Wanted: the shaft for a pair of track wheels on a firefighting robot. It turns with its wheels, at about 70 rpm. Measure from the middle plane between them.

- Two 6206 ball bearings (30 × 62 × 16 mm) sit with their outer faces at ±30 mm.
- The wheel hubs, of aluminium 6061-T6 and bored 29.96 mm, reach from the bearings' inner rings to ±83 mm. They must neither turn on the shaft nor walk off it.
- A 37 mm washer with an 11 mm hole bears on each hub at ±83 mm.
- The worst lasting load is 8.5 kN on the pair, half on each wheel, at ±77 mm. Short peaks of track pull can double it.
- Mud, water and heat from fires. 240 a year.

Since the shaft turns under load, its bending reverses with every turn. The moment peaks at the bearing's centre, 22 mm out: 4,250 N × 55 mm = 234 N m, which gives 88 MPa in a solid 30 mm shaft, and 176 MPa at the short peaks. Turned 42CrMo4 leaves margin for the pressed fits.

A 35 mm shoulder, 28 mm long, spaces the bearings. The full moment still reverses at its corners with the seats, and a crack would start there if they were sharp. Each has a 0.8 mm radius, ground with the seat, which clears the bearing's own 1 mm corner. From there outward each end is a single 30.01 mm diameter, ground in line, so bearing and wheel share one seat. The wheel's bore is 0.05 mm smaller and grips it. On 30 mm, aluminium outgrows steel by about 0.00036 mm per degree, so the grip is gone some 140 degrees above the shop's 20 °C, at about 160 °C; beyond that only screw and washer hold the wheel.

Each end is tapped M10, 28 mm deep, for a screw through the washer. The shaft stops at 82 mm, 1 mm short of the hub's face, so the washer clamps wheel, inner ring and shoulder together and not the shaft's own end. The ends are chamfered 1 mm to start the press.

The model, in CadQuery:

```python
"""Wheel axle."""

import cadquery as cq

WHEEL_OUT = 95
ARM_WIDTH = 60
WHEEL_BEARING = (30, 62, 16)

WHEEL_SEAT = WHEEL_OUT - 12
AXLE_END = WHEEL_SEAT - 1  # short of the seat, so that the washer clamps the wheel against the bearing's inner ring
SEAT_CORNER = 0.8  # clears the bearing's own 1 mm corner
bearing = WHEEL_BEARING

d, _, width = bearing
shoulder = ARM_WIDTH / 2 - width
shaft = (
    cq.Workplane("XY")
    .cylinder(2 * AXLE_END, (d + 0.01) / 2)
    .faces("<Z or >Z")
    .edges()
    .chamfer(1)
    .union(cq.Workplane("XY").cylinder(2 * shoulder, (d + 5) / 2))
)
# the full bending moment reverses where the seats meet the shoulder
shaft = shaft.faces("%PLANE").edges(cq.selectors.RadiusNthSelector(1)).fillet(SEAT_CORNER)
for end in (">Z", "<Z"):
    shaft = shaft.faces(end).workplane(origin=(0, 0, 0)).hole(10, 28)

result = shaft
```
